- Common outer insulation round four flat busbars, each already in its own 0.5 film, inside an earthed metal housing.
- The bundle measures 20 x 121, with outer corners of radius 1.5.
- Solid insulation from any live bar to earth must be 1.0 in all, for 690 V and 8 kV impulse.
- x = 0 is mid-length. The housing ends at x = ±400, and earthed flanges surround the bundle as far as x = ±404.5, 1.5 from it on one side.
- The bars start to fan apart at x = ±408.8.
- A bare earth bar, 2 x 120, lies against one broad face of this layer. It runs on past the layer's ends, and bends away from the bundle only from x = ±410.4.
- Heat leaves through this layer; the hot spot is 95 °C.
- The outer faces are bonded to their neighbours.
- One per section, 3,000 a year.

The bars' own film gives half of the 1.0 to earth, so this layer supplies the other 0.5. More would only hinder the heat.

I wind it from polyester film with adhesive. A wound layer follows the bundle closely and goes on after the bars are stacked; a ready-made tube would have to pass over their fanned ends. The finished wrap is 21 x 122 outside, with corners of radius 2.

Its length is 814, so it runs 7 past each end of the housing. That carries it 2.5 beyond the earthed flanges, yet it stops 1.8 before the bars begin to spread, where a common wrap could no longer lie flat.

Beside the earth bar this layer isn't enough alone. Past x = ±407 it leaves only the nearest live bar's own 0.5 film and 0.5 of air between the two, half of the 1.0. So I ask the earth bar's designer to wind that bar with 0.5 of narrow polyester shrink tape, which follows its bends, from x = ±407 to ±432. The tape takes up the 0.5 of air and butts against this layer's end, and the seam is filled with epoxy when the bundle is laid against the earth bar. Past ±432, 7.7 of air and the live bar's own 0.5 film part the two, 8.2 in all, and 8 kV needs 8 even in air alone.

Toward the flanges it isn't enough alone either. Their rim lies 2.5 back from this layer's end and 1.5 aside, so just past x = ±407 the outer live bar has only its own 0.5 film and 2.9 of air. A band of narrow polyester shrink tape, 0.5 thick, makes up the 1.0: it goes round the bundle and the earth bar together from x = ±405 to ±413. It laps this layer by 2 and follows the start of the bends; at its end the copper is 8.5 from the flanges. It can go on only once the earth bar is in place, so it is a piece of its own, and I ask the section's designer for one at each end.

The program draws this layer alone, cut square at x = ±407 to meet the earth bar's tape. That tape, the epoxy and the bands belong to the pieces and work around it, and no section may go live without them: it wouldn't have its 1.0 to earth.

CAD program (OpenSCAD, mm):

```openscad
// Stack liner.

$fn = 96;

LENGTH = 800;
END = LENGTH / 2;
BAR_H = 120;
BAR_T = 4;
BAR_R = 1;
FILM_T = 0.5;  // four layers of half-lapped polyester shrink tape with their adhesive, class B
LINER_T = 0.5;
LINER_PAST = 7;  // the liner runs on through the earthed flanges, to where the earth bar's own tape begins
LIVE = ["L3", "L2", "L1", "N"];  // from the earth bar outward
STACK_PITCH = BAR_T + 2 * FILM_T;
SLEEVE_H = BAR_H + 2 * FILM_T;
SLEEVE_R = BAR_R + FILM_T;
PACK_T = len(LIVE) * STACK_PITCH;

module rounded_rectangle(width, height, radius) {
    offset(r = radius)
        square([width - 2 * radius, height - 2 * radius], center = true);
}

// Section of a film wound round a core of that size.
module wrap_section(thick, high, edge, wall) {
    difference() {
        rounded_rectangle(thick + 2 * wall, high + 2 * wall, edge + wall);
        rounded_rectangle(thick, high, edge);
    }
}

module liner() {
    rotate([90, 0, 90])
        linear_extrude(height = 2 * (END + LINER_PAST), center = true)
            wrap_section(PACK_T, SLEEVE_H, SLEEVE_R, LINER_T);
}

liner();
```
